- Backs a filter membrane against liquid at up to 2.5 MPa and leads the filtrate away.
- Datum: centre of the working window, on the face under the membrane; y up, z away from the sample.
- Membrane: 4.8 x 13.8 x 0.15, window 3.6 x 12.6, sealed to this part on a 0.6 border.
- A clear polystyrene housing grips this part's edge and must cover the membrane's cut edge. Above the window the housing's wall runs on flush with the membrane.
- Room: y from -8.9 to 7.5, 6 wide. The back ends at the housing's outside, a cone 8.4 across at y -8.9, 8.7 at 7.5, whose axis is 1.9 in front of the datum and leans 2.5° away from the face upward.
- Filtrate must leave through the back, near the window's lower end.
- Water and 70% ethanol, 0 to 40 °C.
- Two per product: 1,000,000 a year.

A membrane this thin needs support almost everywhere, so five grooves only 0.35 wide and 0.3 deep drain the face, with lands of about 0.36 between them. A cross channel at the lower end collects the flow, and two outlets, 0.6 x 0.8, take it through the back.

I injection mould the plate in polystyrene, so that a housing of the same plastic can be moulded round its 0.7 rim and fuse to it. Full pressure on the window gives 2.5 × 45 = 113 N, or 5.4 MPa of shear on the two long rims alone. The face is 5.2 wide, 0.2 more than the membrane on each side, which leaves plastic for the housing to bond to.

At the top the face falls back at 30 degrees. The membrane's edge bends down there, and the housing can cover it and stay flush.

Two flutes core out the thick back, leaving a 1.5 web and ribs of about 0.7. Everything lies along the pull, so a two-plate tool is enough.

The model, in FreeCAD:

```python
"""Underdrain. The grooved face at z = 0 carries the membrane; the ribbed back is part of the housing's outside."""

import math

import FreeCAD as App
import Part
from FreeCAD import Vector

DRAFT = 3
EDGE_R = 0.2
BAND_Z = 17.6
FOOT_H = 1.2
BARREL_D, BARREL_LOW_D = 8.7, 8.4
V_ANGLE, V_W = 2.5, 3  # lean of each underdrain, and the width between them at the foot
WINDOW_W, WINDOW_L = 3.6, 12.6  # the working membrane, 0.91 cm2 for the pair
SILL = 3.8  # from the housing's foot up to the window's lower edge
MEMBRANE_R = 0.6
SEAL_W = 0.6
MARGIN = 0.2
PLATE_Z, RIM_T, BACK_W = 1.5, 0.7, 3.8
WEB_T, FLUTE_W, FLUTE_PITCH, BEVEL_ANGLE = 1.5, 0.8, 1.5, 30
GROOVES, GROOVE_W, GROOVE_DEPTH, OUTLET_W, OUTLET_L = 5, 0.35, 0.3, 0.6, 0.8
MEMBRANE_W, MEMBRANE_L = WINDOW_W + 2 * SEAL_W, WINDOW_L + 2 * SEAL_W
DRAIN_W, DRAIN_L = WINDOW_W - 2 * MARGIN, WINDOW_L - 2 * MARGIN
WINDOW_MID = SILL + WINDOW_L / 2
PLATE_W, PLATE_L = MEMBRANE_W + 2 * MARGIN, WINDOW_MID + MEMBRANE_L / 2 + MARGIN - PLATE_Z
PLATE_Y = PLATE_Z + PLATE_L / 2 - WINDOW_MID
CHANNEL_Y, OUTLET_Y = (GROOVE_W - DRAIN_L) / 2, (OUTLET_L - WINDOW_L) / 2
X, Y, Z = Vector(1, 0, 0), Vector(0, 1, 0), Vector(0, 0, 1)
SIDE = (App.Placement(Vector(V_W / 2, 0, 0), App.Rotation(Y, V_ANGLE))
        * App.Placement(Vector(), App.Rotation(Y, Z, X))
        * App.Placement(Vector(0, WINDOW_MID, 0), App.Rotation()))
BEVEL = App.Placement(Vector(0, WINDOW_L / 2, 0), App.Rotation(X, BEVEL_ANGLE))


def drafted(centres, radius, z, height, draft):
    """A drafted prism whose outline runs counterclockwise round the centres of its corner arcs."""
    turn = 360 / len(centres)
    wires = []
    for level, r in ((z, radius), (z + height, radius - height * math.tan(math.radians(draft)))):
        arcs = [Part.makeCircle(r, Vector(x, y, level), Z, i * turn, (i + 1) * turn)
                for i, (x, y) in enumerate(centres)]
        edges = []
        for arc, following in zip(arcs, arcs[1:] + arcs[:1]):
            edges += [arc, Part.makeLine(arc.Vertexes[-1].Point, following.Vertexes[0].Point)]
        wires.append(Part.Wire(edges))
    return Part.makeLoft(wires, True, True)


def rounded_block(width, length, z, height):
    """A block on the plate's middle, narrowing upwards."""
    x, y = width / 2 - MEMBRANE_R, length / 2 - MEMBRANE_R
    centres = [(x, PLATE_Y + y), (-x, PLATE_Y + y), (-x, PLATE_Y - y), (x, PLATE_Y - y)]
    return drafted(centres, MEMBRANE_R, z, height, DRAFT)


def slot_pair(length, width, y, z):
    """Two slots along y, a flute pitch apart, widening upwards."""
    reach = (length - width) / 2
    return [drafted([(x, y + reach), (x, y - reach)], width / 2, z, WEB_T, -DRAFT)
            for x in (-FLUTE_PITCH / 2, FLUTE_PITCH / 2)]


def plate_blank():
    """The plate before its back is cut to the cone; the housing closes round its rim from both sides."""
    rim = rounded_block(PLATE_W, PLATE_L, 0, RIM_T)
    rim = rim.makeFillet(EDGE_R, [e for e in rim.Edges if e.CenterOfMass.z > RIM_T - 0.01])
    back = rounded_block(BACK_W, PLATE_L - RIM_T, RIM_T, V_W)
    below = Part.makeBox(2 * PLATE_W, 2 * PLATE_L, PLATE_L, Vector(-PLATE_W, -PLATE_L, -PLATE_L))
    return rim.fuse(back).cut(below.transformed(BEVEL.toMatrix())).removeSplitter()


def grooves():
    """Drain grooves behind the membrane, and their cross channel."""
    inset = GROOVE_DEPTH * math.tan(math.radians(DRAFT))
    outlines = []
    for z, d in ((0, 0), (GROOVE_DEPTH, inset)):
        x, y = DRAIN_W / 2 - d, DRAIN_L / 2 - d
        outlines.append(Part.makePolygon([Vector(-x, -y, z), Vector(x, -y, z), Vector(x, y, z),
                                          Vector(-x, y, z), Vector(-x, -y, z)]))
    drain = Part.makeLoft(outlines, True, True)

    # the lands between the grooves spread upwards, round their corners at the channel
    pitch = (DRAIN_W - GROOVE_W) / (GROOVES - 1)
    land_w = pitch - GROOVE_W
    y = CHANNEL_Y + GROOVE_W / 2
    lands = []
    for i in range(GROOVES - 1):
        x0 = -DRAIN_W / 2 + GROOVE_W + i * pitch
        x1 = x0 + land_w
        start, end = Vector(x0, y, 0), Vector(x1, y, 0)
        body = Part.makePolygon([start, end, Vector(x1 + inset, y, GROOVE_DEPTH),
                                 Vector(x0 - inset, y, GROOVE_DEPTH), start])
        toe = Part.makePolygon([start, Vector(x0, y, GROOVE_DEPTH),
                                Vector(x0, y - inset, GROOVE_DEPTH), start])
        lands.append(Part.Face(body).extrude(Vector(0, DRAIN_L, 0)))
        lands.append(Part.Face(toe).extrude(Vector(land_w, 0, 0)))
        for corner, turn in ((start, 180), (end, 270)):
            cone = Part.makeCone(0, inset, GROOVE_DEPTH, corner, Z, 90)
            lands.append(cone.rotated(corner, Z, turn))
    return drain.cut(lands).removeSplitter()


def outlets():
    """The filtrate's way from the cross channel out into the flutes."""
    return slot_pair(OUTLET_L, OUTLET_W, OUTLET_Y, GROOVE_DEPTH)


barrel = Part.makeCone(BARREL_LOW_D / 2, BARREL_D / 2, BAND_Z - FOOT_H, Vector(0, 0, FOOT_H))
plate = plate_blank().common(barrel.transformed(SIDE.inverse().toMatrix())).removeSplitter()
plate = plate.cut(slot_pair(PLATE_L - 3 * RIM_T, FLUTE_W, PLATE_Y, WEB_T))  # two flutes core out the back
plate = plate.cut(grooves())
plate = plate.cut(outlets())

result = plate.removeSplitter()
Part.show(result)
```
